At the low end of a radiator's top header, a part must reach sideways to carry a bracket plate and serve as one of two lifting points. The header is a pipe of 88.9 mm outside diameter that slopes 18.4 degrees. Measured square to its axis, the bracket plate's inner face is 165 mm to the side. The sling's eye must be 94 mm to the side and 4 mm up, so that the radiator hangs upright. One sling may bear all 1.6 kN, straight up. Meanwhile a man may push on the bracket with 300 N along the radiator, 191 mm from the axis and up to 95 mm above it. Along the pipe there is room from the last fin to a cap 37 mm beyond its centre. Outdoors, 1,000 a year.

A single tapered plate, square to the pipe, links header, eye and bracket. It is laser cut from 10 mm S235, with a round cut-out that fits the pipe for welding.

The plate is about 49 mm deep at the pipe and narrows to 24 mm at the bracket, as the bending does. The 18 mm eye keeps at least 10 mm of steel above and below.

Since the pipe slopes, the upward pull splits into 1,526 N in the plate's plane and 509 N across it. At the root, 50 mm from the eye, these give 19 and 31 MPa. The push is the harsher load, because it bends the plate over its thin side: 300 x 147 mm gives 54 MPa, so the root sees about 104 MPa in bending. At the eye, where 20.5 mm of depth is left, 300 x 97 mm gives 85 MPa. The steel yields at 235 MPa. A high push also twists the plate, which a proof load must check.

The part in CadQuery (millimetres):

```python
"""Bracket arm. Carries the bracket; from the top header's centre."""

import cadquery as cq

PIPE_D = 88.9
ARM_T = 10
ARM_UNDER = 15
ARM_ROOT = (33, 36)
ARM_TIP = 9
EYE_AT, EYE_D = (94, 4), 18  # lifting eye: the centre of mass lies under the line from here to the other lifting point
UPRIGHT_Y = 165

arm = (
    cq.Workplane("XY")
    .polyline([(0, -ARM_UNDER), (UPRIGHT_Y, -ARM_UNDER), (UPRIGHT_Y, ARM_TIP), ARM_ROOT])
    .close()
    .extrude(ARM_T)
    .moveTo(0, 0)
    .circle(PIPE_D / 2)
    .cutThruAll()
    .moveTo(*EYE_AT)
    .circle(EYE_D / 2)
    .cutThruAll()
)

result = arm
```
